Upper shell of a slim infrared remote, 50,000 a year. Origin at the middle of its underside, x lengthwise.

- Lower shell: 133 x 36, corners 1.6, seam z = 10. On an inner wall, a barb 5 wide points toward −x, from x = −61.5 to −62.3, underside z = 5.4. Room behind the wall: x −63.7 to −61.5, above z = 3.
- Board: top z = 8.6. Four 2.2 screws come up through it at (5, ±12.6) and (46.5, ±12.6), to z = 12.5.
- Keypad: mat top z = 9.6, keys to 15.9. Keys of 7.4 at (5, 0) and at x = −4.3, 14, 54.5 with y = ±8; one of 25 at (34.5, 0).
- Two AAA cells, up to 10.5 across, at y = ±5.4, z = 6.7, x −60 to −12. Contact plates at both ends, top z = 11.1. The door under the cells has a hook on either side of them, x −39 to −33, from y = ±11.7 outward, up to z = 10.5.

Cells are pushed in from below, and the seam must stay shut. The top face stays under z = 15.5.

This shell closes the case and also holds down all that lies beneath. It is an ABS moulding with walls of 1.4, its top at z = 15, so the keys stand 0.9 proud. Their holes have 0.4 of play.

Four bosses reach down to the board, and the screws clamp shell and board together. Ribs end just above the cells and contacts and on the keypad's mat, so nothing needs a fastener of its own. Small fingers beside the cells keep them from spreading.

All four screws sit in the key half. A cell pushed in from below would therefore lift the far end. A tab 10 wide and 1.2 thick hangs there, down to z = 3.6, and its eye snaps over the barb. The barb reaches 0.6 into the tapered tab, and the tab is long enough to bend past it.

A small slide forms the eye. Everything else leaves the mould straight down.

The part in FreeCAD (millimetres):

```python
"""Remote top."""

import math
import FreeCAD as App
import Part
from FreeCAD import Vector

SIDES = (1, -1)  # left, right
DRAFT = 0.6
FILLET_S = 0.8
PILOT_S = 1.75
BOSS_S = 4.6
REMOTE_L = 133
REMOTE_W = 36
REMOTE_H = 15
REMOTE_SEAM = 10
REMOTE_WALL = 1.4
KEY_D, KEYS = 7.4, [(x, y) for x in (54.5, 14, -4.3) for y in (-8, 8)] + [(5, 0)]
RING_KEY = (34.5, 0)
RING_KEY_D = 25
REMOTE_SCREWS = [(x, y) for x in (5, 46.5) for y in (-12.6, 12.6)]
Z_REMOTE_BOARD = (7.4, 8.6)
CELL_BAY = (-60, -12)
CELL_Y = 5.4
CELL_Z = 6.7
CELL_PLATE = 8.8
MAT_RIBS = (-9, 19.8, 49)
TAIL_TAB, Z_TAIL_TAB = (CELL_BAY[0] - 2.8, CELL_BAY[0] - 1.6, -5, 5), 3.6  # hangs from the top behind the cells, and holds the seam shut when they are pushed in
TAIL_BARB_W = 5
Z_TAIL_BARB = 5.4


def rect(x0, x1, y0, y1, z, r=0):
    if not r:
        return Part.makePolygon([Vector(x0, y0, z), Vector(x1, y0, z), Vector(x1, y1, z), Vector(x0, y1, z), Vector(x0, y0, z)])
    corners = [(x1 - r, y1 - r, 0), (x0 + r, y1 - r, 90), (x0 + r, y0 + r, 180), (x1 - r, y0 + r, 270)]
    arcs = [Part.makeCircle(r, Vector(x, y, z), Vector(0, 0, 1), a, a + 90) for x, y, a in corners]
    edges = []
    for arc, following in zip(arcs, arcs[1:] + arcs[:1]):
        edges += [arc, Part.makeLine(arc.Vertexes[-1].Point, following.Vertexes[0].Point)]
    return Part.Wire(edges)


def prism(x0, x1, y0, y1, z0, z1, angle=DRAFT, r=0):
    """A block from z0, where it has its size, to z1; it narrows on the way by the draft angle."""
    d = abs(z1 - z0) * math.tan(math.radians(angle))
    end = rect(x0 + d, x1 - d, y0 + d, y1 - d, z1, r - d if r else 0)
    return Part.makeLoft([rect(x0, x1, y0, y1, z0, r), end], True, True)


def plates(w, h, places, z0, z1, angle=DRAFT):
    return [prism(x - w / 2, x + w / 2, y - h / 2, y + h / 2, z0, z1, angle) for x, y in places]


def bosses(d, places, z0, z1):
    height = z0 - z1
    end = d / 2 - height * math.tan(math.radians(DRAFT))
    return [Part.makeCone(d / 2, end, height, Vector(x, y, z0), Vector(0, 0, -1)) for x, y in places]


def holes(d, places, z0, z1):
    return [Part.makeCylinder(d / 2, z1 - z0, Vector(x, y, z0)) for x, y in places]


def pilots(d, places, mouth, end):
    """Blind holes for thread-forming screws, each with a lead-in."""
    lead = mouth + 0.4
    tip = d / 2 - (end - lead) * math.tan(math.radians(DRAFT))
    pin = Part.makeCone(d / 2 + 0.3, d / 2, lead - mouth, Vector(0, 0, mouth))
    pin = pin.fuse(Part.makeCone(d / 2, tip, end - lead, Vector(0, 0, lead)))
    return [pin.translated(Vector(x, y, 0)) for x, y in places]


def remote_block(z0, z1, inset=0, r=1.6):
    x, y = REMOTE_L / 2 - inset, REMOTE_W / 2 - inset
    return prism(-x, x, -y, y, z0, z1, r=r)


def edges_at(shape, z):
    return [e for e in shape.Edges if abs(e.CenterOfMass.z - z) < 0.01]


def tail_eye():
    half = TAIL_BARB_W / 2 + 0.2
    eye = prism(-half, half, Z_TAIL_BARB - 0.1, Z_TAIL_BARB + 2.4, TAIL_TAB[1] + 0.5, TAIL_TAB[1] - 30, -DRAFT)
    eye.Placement = App.Placement(Vector(0, 0, 0), App.Rotation(Vector(1, 1, 1), 120))  # x, y, z to y, z, x
    return eye


under = REMOTE_H - REMOTE_WALL
top = remote_block(REMOTE_SEAM, REMOTE_H)
top = top.makeChamfer(0.3, edges_at(top, REMOTE_H))
room = remote_block(REMOTE_SEAM, under, REMOTE_WALL, 1)
top = top.cut(room.makeFillet(FILLET_S, edges_at(room, under)))

pads = bosses(BOSS_S, REMOTE_SCREWS, under, Z_REMOTE_BOARD[1])
pads += plates(1.2, 23, [(-50, 0), (-22, 0)], under, CELL_Z + 5.3, 0)  # keep the cells down
pads += plates(1.3, 3, [(x, s * (CELL_Y + 6.8)) for x in (-50, -22) for s in SIDES], under, CELL_Z - 1)  # and clear of the door's hooks
pads += plates(1.2, 6, [(x, 0) for x in MAT_RIBS], under, Z_REMOTE_BOARD[1] + 1)  # keep the keypad down
pads += plates(1.2, 18, [(x, 0) for x in CELL_BAY], under, CELL_Z + CELL_PLATE / 2 + 0.1, 0)  # keep the contacts down
pads.append(prism(*TAIL_TAB, under, Z_TAIL_TAB))
top = top.multiFuse(pads).removeSplitter()

pockets = [tail_eye()]
pockets += holes(KEY_D + 0.4, KEYS, under, REMOTE_H)
pockets += holes(RING_KEY_D + 0.4, [RING_KEY], under, REMOTE_H)
pockets += pilots(PILOT_S, REMOTE_SCREWS, Z_REMOTE_BOARD[1], under)
top = top.cut(pockets)

result = top.removeSplitter()
Part.show(result)
```
